- One of two equal cams that press a clamp's pad down as the hand lever closes.
- Turns about a 12 mm main pin. A 5 mm pin, 34.5 mm from it, ties the plate to the lever.
- Room beside the lever: 4.4 mm thick.
- Bears on the flat inside of the pad's sole, which hangs 29 mm below the main pin when free.
- The lever is held at ten positions, 8° apart. Over these the pad must move at least 8 mm, by no more than about 1 mm a step.
- Load: 2,500 N on each plate. Both plates together may ask 62 N m of the lever, at a friction of 0.15.
- Greased, in dust. The maker cannot sinter.
- 20,000 a year.

A round arc set off centre gives a steady rise and is easy to mill. With an offset of 7.2 mm, an 8° step moves the pad by 7.2 × 0.14 = 1.0 mm at most. From the first position to the last the edge falls from 17.9 to 26.4 mm below the pin, which is 8.5 mm of stroke. A lead-in of 10 mm radius starts it.

The arc's radius is 22.5 mm. The two plates then ask 5,000 × (7.2 + 0.15 × 28.5) = 57 N m, within the limit.

Contact on the flat sole is 0.418 × √(2,500 × 210,000 / (4 × 22.5)) = 1,010 MPa, so the plate is 16MnCr5, case-hardened. It is blanked from 4 mm strip, and only the working edge is milled. An arm of the same plate runs up to the 5 mm pin, so cam and driver are one piece.

The model, in OpenSCAD:

```openscad
// Cam plate.

$fn = 96;

eps = 0.01;

function polar(radius, angle) = radius * [cos(angle), sin(angle)];

MAIN_D = 12;
SMALL_D = 5;
PIN_PLAY = 0.2;
PAWL_PIVOT = polar(34.5, 125);
PLATE_T = 4;
CAM_X = -6.5;
CAM_Z = -3;
CAM_R = 22.5;
CAM = [
    [0, 0, 11.5],                       // heel
    [PAWL_PIVOT.x, PAWL_PIVOT.y, 7],    // eye
    [-20.5, 4.5, -3],                   // waist
    [-17.5, -15, 8],                    // toe
    [CAM_X, CAM_Z, CAM_R],              // eccentric
    [4, -9.8, 10]                       // lead-in
];

// Direction of the outward normal of the straight from circle a to circle b.
function normal_angle(a, b) =
    atan2(b.y - a.y, b.x - a.x)
    - acos((a.z - b.z) / norm([b.x - a.x, b.y - a.y]));

// Signed turn from one direction to another, between -180 and 180.
function turn(from, to) = (to - from + 900) % 360 - 180;

// Outline drawn anticlockwise round circles [x, z, radius]; a negative radius is a hollow.
function belt(circles) =
    let (n = len(circles))
    [
        for (i = [0 : n - 1])
            let (
                c = circles[i],
                start = normal_angle(circles[(i + n - 1) % n], c),
                sweep = turn(start, normal_angle(c, circles[(i + 1) % n])),
                steps = ceil(abs(sweep) / 360 * $fn)
            )
            for (k = [0 : steps])
                [c.x, c.y] + polar(c.z, start + sweep * k / steps)
    ];

module plate() {
    rotate([90, 0, 0])
        difference() {
            linear_extrude(height = PLATE_T, center = true)
                polygon(belt(CAM));
            cylinder(d = MAIN_D + PIN_PLAY, h = PLATE_T + 2 * eps, center = true);
            translate(PAWL_PIVOT)
                cylinder(d = SMALL_D + PIN_PLAY, h = PLATE_T + 2 * eps, center = true);
        }
}

plate();
```
